- Job: one of two opposite walls of a box column that carries a welding robot's boom. These two lie in the plane in which the boom bends the column.
- Datum: middle of the wall's lower edge, on top of the foot plate.
- Neighbours: a cap, 380 mm square, with its underside at 2,185 mm; two side walls that stand between the faces, their outsides 380 mm apart; inner diaphragms at 848, 1,683 and 2,059 mm.
- On one of the two faces, a welding hose and an oil line enter at 660 mm height on the centreline, through a bought grommet for a 110 mm hole.
- Load: 13 kN m of bending in all. Of this, 9.1 kN m comes from the arm, acting at 1,871 mm height. The arm hangs 1,979 mm out and may drop 0.45 mm at most through column bending.
- The side walls will take the thickness chosen here.
- Indoors, with spatter and dust.
- 120 a year.

Stiffness decides the thickness. With 12.7 mm walls the box has I = (380⁴ − 354.6⁴) / 12 = 420 × 10⁶ mm⁴, and the arm drops 0.38 mm. With 9.5 mm it would drop 0.50 mm, which is too much. Stress is only 13 × 10⁶ × 190 / 420 × 10⁶ = 6 MPa, so plain S235 plate is enough.

The wall is 380 mm wide and 2,185 mm high. It covers the edges of the side walls, so the corner seams are reached from outside.

The 110 mm hole sits on the centreline, where bending stress is nil, and costs almost no stiffness. Only one face needs it, but both get it: one cutting file serves both, and neither can be fitted on the wrong side. It is the wall's only hole, as no other line, screw or pin goes through.

Laser cutting gives outline and hole in one step. Nothing needs machining, because the column's joint faces are on other plates.

The model, in FreeCAD:

```python
"""Column face."""

import FreeCAD as App
import Part
from FreeCAD import Vector

P13 = 12.7
P19 = 19.05
P25 = 25.4
INCH = 25.4
GUIDE_45_TOP = 70  # HGH45CA

BEAM_H = 12 * INCH
BEAM_TOP = P19 + BEAM_H
PAD_T = 31
PAD_TOP = BEAM_TOP + PAD_T
DECK_GRIP = P25  # what is left of the deck over a block's seat
DECK_Z = PAD_TOP + GUIDE_45_TOP + DECK_GRIP
JOINT_T = 29  # column foot, boom seat and boom flange, as faced on their weldments
COLUMN_SEAT = -2  # milled into the deck after welding
COLUMN_W, COLUMN_TOP = 380, 2675
COLUMN_Z = DECK_Z + COLUMN_SEAT + JOINT_T  # on top of its foot plate
COLUMN_H = COLUMN_TOP - P13 - COLUMN_Z
PORT_Z = 660
PORT_D = 110


def column_wall(width, holes):
    """Stands on y = 0, its outside on z = 0."""
    wall = Part.makeBox(width, COLUMN_H, P13, Vector(-width / 2, 0, -P13))
    for x, y, d in holes:
        wall = wall.cut(Part.makeCylinder(d / 2, P13 + 2, Vector(x, y, -P13 - 1)))
    return wall


def make_column_face():
    return column_wall(COLUMN_W, [(0, PORT_Z, PORT_D)])


result = make_column_face()
Part.show(result)
```
